Motor electronics sit on a tray in a sealed plastic box, and their heat has to reach the metal deck below. This post carries tray and box, and leads about 11 W through the floor.

Heights are from the deck's top. The deck is 4 thick and painted, with a 9 mm hole. The box's floor ends at 7; its hole is 14.6 wide and opens at the top into an O-ring seat, 18 across and 4.9 deep. The ring is 14 x 2.5. The tray's underside lies at 14; it is 4 thick with a 5.5 hole. The floor has a round land 24 across for the post.

Water can stand on the deck under the box. Four per machine, 100 a year.

Heat wants short, thick and bare metal. I turn the post from 6061 and leave it uncoated. The 14 mm neck and the 24 mm head, each 7 long, resist with about 0.4 K/W, so 11 W costs some 4 K. That holds only on a bare deck: the shoulder touches it on just 67 mm², where 0.07 mm of paint would add about 4.2 K/W, up to 46 K. The deck's top must be masked 16 across round each of these holes before it is painted.

The neck fits the O-ring's bore. Between it and the 18 mm seat there are 2 mm for a 2.5 mm cord, a squeeze of 20%. A lead-in at 20 degrees, 1.5 long, opens the ring instead of cutting it.

The head covers the floor's land, holds the box down and takes the tray on top, with a blind M5 thread 8 deep that can't leak. Below the neck an M8 stud, 15 long with its relief, passes the deck and leaves 11 mm for a nut.

The part in CadQuery (millimetres):

```python
"""Heat post, drawn upward from the stud's lower end; the deck's top is at Z = 15."""

import math
import cadquery as cq

EDGE = 0.5  # lead-in chamfer of turned pieces
PITCH = {3: 0.5, 4: 0.7, 5: 0.8, 6: 1.0, 8: 1.25, 10: 1.5, 12: 1.75}
PLATE_T = 4
DECK_Z = 160
DECK_TOP = DECK_Z + PLATE_T
BOX_WALL = 3
BOX_FOOT = 4
O_RING = (14, 2.5)
SEAL_LEAD = 1.5
SEAL_LEAD_ANGLE = 20
SEAL_FLARE = SEAL_LEAD * math.tan(math.radians(SEAL_LEAD_ANGLE))
TRAY_Z = 178
TRAY_THREAD = (5, 8)
HEAT_POST = [(8, 12), (6.2, 15), (O_RING[0], 15 + BOX_FOOT + BOX_WALL), (24, 15 + TRAY_Z - DECK_TOP)]

(stud, stud_end), (relief, shoulder), (neck, neck_end), (head, length) = [(d / 2, end) for d, end in HEAT_POST]

# Its neck enters the O-ring with a lead-in.
profile = [
    (0, 0),
    (stud - EDGE, 0),
    (stud, EDGE),
    (stud, stud_end - EDGE),
    (stud - EDGE, stud_end),
    (relief, stud_end),
    (relief, shoulder),
    (neck - SEAL_FLARE, shoulder),
    (neck, shoulder + SEAL_LEAD),
    (neck, neck_end),
    (head - EDGE, neck_end),
    (head, neck_end + EDGE),
    (head, length - EDGE),
    (head - EDGE, length),
    (0, length),
]

# A blind thread, and its core hole three pitches deeper.
size, depth = TRAY_THREAD
pitch = PITCH[size]

result = (
    cq.Workplane("XZ")
    .polyline(profile)
    .close()
    .revolve(360, (0, 0), (0, 1))
    .faces(">Z")
    .workplane(origin=(0, 0, length))
    .cboreHole(size - pitch, size, depth, depth + 3 * pitch)
)
```
